Background: a mower's track beams stand outboard of its frame posts. Four short arms, two a side, bridge the gap and carry the machine's weight.

Requirements, in mm from the machine's centreline and from the floor:
- Frame post: outer face at 355, 50 long fore and aft, starting at 163 high.
- Track beam: flat top at 163, reaching from 388 to 492 across.
- On the front pair a 40 square tube lies along the beam's middle, its inner face at 420. The same arm should serve all four places.
- The track's upper run has teeth that hang down to about 250.
- Worst load: 2.4 kN upwards at 440, when the machine lands on one track.
- Exposed to mud and stones.
- 1,600 a year, with little welding time.

This is a short cantilever from the post's face. The load acts 85 mm out, so the root sees 2.4 kN × 85 mm = 204 N m.

I use a 50 × 30 × 2 box section in S235. The 50 mm width equals the post's, so the whole end face can be welded. At 30 mm high the root stress is about 71 MPa, and the top stays far below the track's teeth.

The length of 65 mm comes from the front pair: it runs from the post at 355 to the square tube at 420, and lies 32 mm over the beam. Using that length at the rear too gives one saw setting for all 1,600. No square tube covers the outer end there, so a 50 × 30 cap, 2 mm thick, is welded over it to keep the mud out. The ends are square and the piece has no holes. After tumbling it is welded and powder coated.

The part in CadQuery (millimetres):

```python
"""Outrigger.

x runs outward from the post's face (355 from the machine's centreline), y runs fore and aft,
and z points up from the middle of the tube's height (178 above the floor).
"""

import cadquery as cq

TRACK_Y = 440
GUIDE = 40
RAIL_Y = 320
RAIL_W = 30
TUBE_WALL = 2
RAIL_OUT = RAIL_Y + RAIL_W / 2
POST_L = 50
POST_W = 20
OUTRIGGER_H = 30
POST_OUT = RAIL_OUT + POST_W
OUTRIGGER_L = TRACK_Y - GUIDE / 2 - POST_OUT

w = POST_L
h = OUTRIGGER_H
length = OUTRIGGER_L
wall = TUBE_WALL

bore = (
    cq.Workplane("YZ")
    .rect(w - 2 * wall, h - 2 * wall)
    .extrude(length)
    .edges("|X")
    .fillet(wall)
)

tube = (
    cq.Workplane("YZ")
    .rect(w, h)
    .extrude(length)
    .edges("|X")
    .fillet(2 * wall)
    .cut(bore)
)

result = tube
```
